A diamond blade, 254 mm across and 1.6 mm thick at its core, is clamped on a 5/8 in (15.875 mm) arbor. This part presses on the blade's outer side.

- Behind the blade sits a fixed flange, 62 mm in diameter, that touches it only on a ring from 46 to 62 mm.
- In front comes a 5/8-11 nut, 23.8 mm across flats and 13.9 mm high. The arbor ends 22.7 mm beyond the blade's outer face, and the nut should be fully on the thread.
- The thread starts 2.2 mm beyond the same face.
- The nut pulls with up to 9 kN. The drive gives 3 N·m at 3,450 rpm, and more when the blade jams.
- Whatever is larger than the fixed flange costs depth of cut.
- It is taken off by hand at every blade change, wet and gritty.
- 3,000 a year.

Both flanges must press on the same ring, or the thin blade is bent into a dish. So this one is 62 mm across, and its middle is set back by 1 mm out to 44 mm diameter, blending up to the ring at 46 mm. With 9 kN on 1,357 mm² the blade sees about 7 MPa. At friction of 0.15 and a mean radius of 27 mm, this face grips the blade with 36 N·m. But the flange has no key, and under the nut the mean radius is only 10 mm, so it slips there first, at 13.5 N·m. That is still 4.5 times the drive torque, from this side alone.

The arbor leaves 22.7 - 13.9 = 8.8 mm for the flange. At 7 mm thick, the nut has its full thread and 1.8 mm is left over. The outside tapers from a 3 mm rim to a 32 mm flat under the nut: thick where the nut presses, light at the edge.

It is turned from 6061-T6 bar and anodised against water. The clamping face is cut last.

A bore of 15.875 mm would be the arbor's own nominal size, with no sure clearance, and grit would jam the flange on the arbor. So the bore is 16.1 mm, measured after anodising, which tightens it. That leaves 0.2 mm of play, and the flange comes off by hand.

The model, in CadQuery:

```python
"""Outer flange."""

import cadquery as cq

BORE = 16.1  # after anodising; runs free on the 15.875 mm arbor
FLANGE_D = 62
OUTER_FLANGE_T = 7

OUTER_FLANGE = [(BORE / 2, 1), (22, 1), (23, 0), (FLANGE_D / 2, 0), (FLANGE_D / 2, 3), (16, OUTER_FLANGE_T), (BORE / 2, OUTER_FLANGE_T)]

result = (
    cq.Workplane("XZ")
    .polyline(OUTER_FLANGE)
    .close()
    .revolve(360, (0, 0, 0), (0, 1, 0))
)
```
